- Soft gripping face on the first link of each finger of a robot hand; 400 a year.
- Seat: flat resin, framed by a rim 0.3 mm high that leaves 15.3 x 24.3 mm, corners 1.65 mm in radius.
- On the seat's long centre line, 7.1 mm from its centre, lies a countersunk screw with a 3 mm head. Technicians must reach it without peeling anything off.
- Presses on held objects with up to 50 N.
- The rim must not touch the object first.
- Dry rooms, some dust.

The screw decides the shape. A 3.5 mm hole over its head lets a screwdriver through, so the pad can stay glued down during a repair.

The rest fills the seat: 15 x 24 mm with 1.5 mm corners, 0.15 mm short of the rim all round. I make it 1 mm thick, so 0.7 mm stands above the rim and meets the object first. With the hole taken out about 350 mm² are left, of which the grooves leave some 137 mm² as diamond tops. There 50 N gives 0.37 MPa, and in the solid rubber below 0.14 MPa. At 50 Shore A, with a modulus near 2.5 MPa, that squeezes the pad by less than 0.1 mm, so at least 0.6 mm still stands above the rim.

The face has V grooves 0.7 mm wide and 0.3 mm deep, crossing to leave diamonds that repeat every 2.4 mm across and 3 mm along. That puts several diamonds across even this narrow face, and dust can move into the grooves. Below them 0.7 mm stays solid.

The rubber is pressed in a textured mould, which forms outline, hole and diamonds together.

The part in CadQuery (millimetres):

```python
"""Base pad."""

import math
import cadquery as cq

PAD_T = 1
FINE_DIAMOND = (2.4, 3)
GRAIN_W = 0.7
GRAIN_DEPTH = 0.3
BOARD_SCREW_Z = 27.7
BASE_PAD, BASE_PAD_Z, PAD_HOLE = (15, 24), 20.6, 3.5
SIDES = (-1, 1)


def sin(angle):
    return math.sin(math.radians(angle))


def cos(angle):
    return math.cos(math.radians(angle))


def grain(size, diamond, height):
    """Two sets of crossing V grooves that leave a diamond texture on a face at that height."""
    angle = math.degrees(math.atan2(*diamond))
    step = diamond[0] * cos(angle)
    count = math.ceil((size[0] * cos(angle) + size[1] * sin(angle)) / step / 2)
    grooves = cq.Workplane("XZ").workplane(offset=-sum(size) / 2)
    for k in range(-count, count):
        x = (k + 0.5) * step
        grooves = (
            grooves.moveTo(x, height - GRAIN_DEPTH)
            .lineTo(x + GRAIN_W, height + GRAIN_DEPTH)
            .lineTo(x - GRAIN_W, height + GRAIN_DEPTH)
            .close()
        )
    grooves = grooves.extrude(sum(size))
    return [grooves.rotate((0, 0, 0), (0, 0, 1), side * angle) for side in SIDES]


diamond = FINE_DIAMOND
thickness = PAD_T

pad = (
    cq.Workplane("XY")
    .box(*BASE_PAD, thickness, centered=(True, True, False))
    .edges("|Z")
    .fillet(1.5)
    .faces(">Z")
    .workplane(origin=(0, 0, thickness))
    .center(0, BASE_PAD_Z - BOARD_SCREW_Z)
    .hole(PAD_HOLE)
)
for grooves in grain(BASE_PAD, diamond, thickness):
    pad = pad.cut(grooves)

result = pad
```
